- 300 a year. Guides the left edge of a safety cabinet's sliding glass window, on the front post.
- Datum: the post's outer edge, front face and foot.
- Glass: 6 mm thick, edge 23.5 mm in from the outer edge, mid-plane 15 mm above the post. Its top edge travels from 792 to 1,239 mm up.
- A PVC channel, 10 mm wide and 13.5 mm deep outside, lines the track. A 40 mm long stop sits in it above the raised glass.
- A 6 mm rubber stop lies under the guide's lower end.
- The post has M4 nuts 11.5 mm in from its edge, at 22, 704, 736 and 1,228 mm up.
- At the middle two, a gas strut's bracket stands on the guide. The strut pushes with 200 N along the post, 30 mm above the guide.
- Free space: 35 mm in from the outer edge, 25 mm above the post.

A long, constant section with a groove suits an aluminium extrusion in 6063-T6, sawn to length, drilled and powder-coated. 300 lengths use about 400 m a year, and the same die can serve the right-hand side.

The section is 33.5 x 22 mm, inside the free space. Its groove opens toward the glass, 10 mm wide and 13.5 mm deep, centred 15 mm above the post. The liner fits it and leaves the glass edge 2 mm of side play.

The rest is hollow, mostly with 2 mm walls. The screws pass through a 6 mm chamber between two webs. These webs carry the clamping force and the bracket's load straight to the post, so the hollow section isn't crushed.

At 1,322 mm long it runs from the rubber stop to 1,328 mm up, past the upper stop, which ends at 1,279 mm. Four 4.5 mm holes match the post's nuts.

The part in CadQuery (millimetres):

```python
"""Left guide.

x runs outward from the groove's mouth, 33.5 mm in from the post's outer edge; y runs out from the post's front face;
z runs up the post from the guide's mid-length, 667 mm above the post's foot.
"""

import cadquery as cq

WIDTH = 1303
SIDE = WIDTH / 2
GUIDE_W, GUIDE_T, GUIDE_L, GUIDE_Y, PAD = 33.5, 22, 1322, 640, 6
SASH_OUT = 15
LUG_UP = 720
CLEAR = {3: 3.4, 4: 4.5, 5: 5.5, 6: 6.6, 8: 9}


def square(x0, z0, x1, z1):
    return [(x0, z0), (x1, z0), (x1, z1), (x0, z1)]


GUIDE_SECTION = [[(0, 0), (GUIDE_W, 0), (GUIDE_W, GUIDE_T), (0, GUIDE_T), (0, SASH_OUT + 5), (13.5, SASH_OUT + 5), (13.5, SASH_OUT - 5), (0, SASH_OUT - 5)],
                 square(2, 2, 17, SASH_OUT - 7), square(19, 2, 25, GUIDE_T - 2), square(27, 2, GUIDE_W - 2, GUIDE_T - 2)]  # the screws pass between two webs
GUIDE_HOLES = [(GUIDE_Y - (SIDE - GUIDE_W), s - PAD - GUIDE_L / 2) for s in (22, 1228, LUG_UP + 16, LUG_UP - 16)]
d = CLEAR[4]

profile = cq.Workplane("XY")
for outline in GUIDE_SECTION:
    profile = profile.polyline(outline).close()

result = (
    profile.extrude(GUIDE_L / 2, both=True)
    .copyWorkplane(cq.Workplane("XZ"))
    .pushPoints(GUIDE_HOLES)
    .circle(d / 2)
    .cutBlind(-GUIDE_T)
)
```
